A gearmotor's axle comes out on both sides of its case. This part is the end away from the wheel. It turns with the axle at 200 rpm and may later carry a sensor disc.

Datum: the case's joint plane, distances measured away from the wheel.
- A loose gear's face at 1.2 mm; keep 0.15 mm of float.
- A crown gear 16.4 mm across turns on a parallel line 11.25 mm away, between 2.15 and 4.55 mm.
- Case thrust boss, 7.5 mm across, at 7.25 mm; again 0.15 mm of float.
- Case bore 5.6 mm, from there to 9.4 mm, narrowing outwards by 0.6 degrees a side.
- A 2 mm steel pin joins the part to the rest of the axle and reaches to 9 mm. It is knurled from 5 to 9 mm, 2.06 mm over the crests.
- The free end stops at 18.5 mm and takes standard discs: 5.4 mm round, flats 3.7 mm apart, 1.8 mm screw.
- Bearing load up to 25 N. Greased, indoors.
- Yearly need: 16,000.

The crown gear decides the shape. Its rim comes within 11.25 − 8.2 = 3.05 mm of this axle, so the part passes it as a slim hub, 4.4 mm across, with 0.85 mm to spare. The thrust collar needs 7.5 mm to match the case's boss and would hit the rim, so it sits behind the crown, from 6 to 7.1 mm.

The hub also spaces the loose gear and ends 0.15 mm from it. Its 1.97 mm bore holds the steel pin over 7.65 mm, enough length to pass the bearing load into the pin.

Acetal suits the greased bore, and moulding gives the flats, the pilot hole and the pin bore in one step. The tool parts at the collar, and the hub and the journal draft away from it on either side. The journal starts at 5.5 mm with the same 0.6 degrees as the case bore. The flats run out in a 0.9 mm radius.

The model, in build123d:

```python
"""Inner axle. The axle's free end; its hub is the spacer under the loose gear (SECOND_Z).

z is 0 at the case's joint plane and points toward the wheel, so the brief's distances are negative here.
"""

import math
from build123d import *

DRAFT = 1
CORE_DRAFT = 0.6
LEAD_IN = 0.3
PRESS = 0.03  # a bore is so much smaller than its pin
PIN_D = 2
PILOT = 0.8  # of a thread-forming screw's diameter
WHEEL_SCREW = (1.8, 25)  # diameter, half of the axle's flats at most, and length; the length is for the wheel's end of the axle, not for a disc
AXLE_D = 5.4  # TT motor axle
AXLE_FLATS = 3.7
AXLE_HALF = 18.5
AXLE_FLAT_LENGTH = 8
JOURNAL_D = 5.5  # its bore has the same draft
AXLE_ROOT_R = 0.9  # where the flats run out
AXLE_PIN_Z = -9
AXLE_PILOT_DEPTH = 6.3
PRESS_BORE = PIN_D - PRESS
GEAR_HUB_D = 4.4
END_FLOAT = 0.15
SECOND_Z = (-1.2, 0.4)
SPACER_Z = (-7.1, -6)
SPACER_D = 7.5


def tan(degrees):
    return math.tan(math.radians(degrees))


def post(d, start, end, draft=DRAFT):
    """A round boss or core pin along z, d across at its start and drafted toward its end."""
    length = abs(end - start)
    return Solid.make_cone(d / 2, d / 2 - length * tan(draft), length, Plane((0, 0, start), z_dir=(0, 0, end - start)))


def rod(d, start, end):
    return Solid.make_cylinder(d / 2, abs(end - start), Plane.XY.offset(min(start, end)))


def mouth(d, z, way):
    """The lead-in of a hole that runs from z toward way."""
    return Solid.make_cone(d / 2 + LEAD_IN, d / 2 - LEAD_IN, 2 * LEAD_IN, Plane((0, 0, z), z_dir=(0, 0, way)))


def axle_end(shoulder):
    """One end of the axle from its shoulder out: the journal, two flats that run out in a radius, and the pilot hole for a screw, here the disc's."""
    way = math.copysign(1, shoulder)
    with BuildPart() as end:
        add(rod(AXLE_D, shoulder, way * AXLE_HALF))
        add(post(JOURNAL_D, shoulder, way * (AXLE_HALF - AXLE_FLAT_LENGTH), CORE_DRAFT))
        with BuildSketch(Plane.YZ):
            with Locations((0, way * AXLE_HALF)), GridLocations(AXLE_FLATS + AXLE_D, 0, 2, 1):
                RectangleRounded(AXLE_D, 2 * AXLE_FLAT_LENGTH, AXLE_ROOT_R)
        extrude(amount=AXLE_D, both=True, mode=Mode.SUBTRACT)
        chamfer(end.faces().sort_by(Axis.Z, reverse=way < 0)[-1].edges(), LEAD_IN)
        add(rod(PILOT * WHEEL_SCREW[0], way * AXLE_HALF, way * (AXLE_HALF - AXLE_PILOT_DEPTH)), mode=Mode.SUBTRACT)
    return end.part


top = SECOND_Z[0] - END_FLOAT
with BuildPart() as axle:
    add(rod(SPACER_D, *SPACER_Z))
    add(axle_end(SPACER_Z[0]))
    add(post(GEAR_HUB_D, SPACER_Z[1], top))
    add(rod(PRESS_BORE, AXLE_PIN_Z, top), mode=Mode.SUBTRACT)
    add(mouth(PRESS_BORE, top, -1), mode=Mode.SUBTRACT)

result = axle.part
```
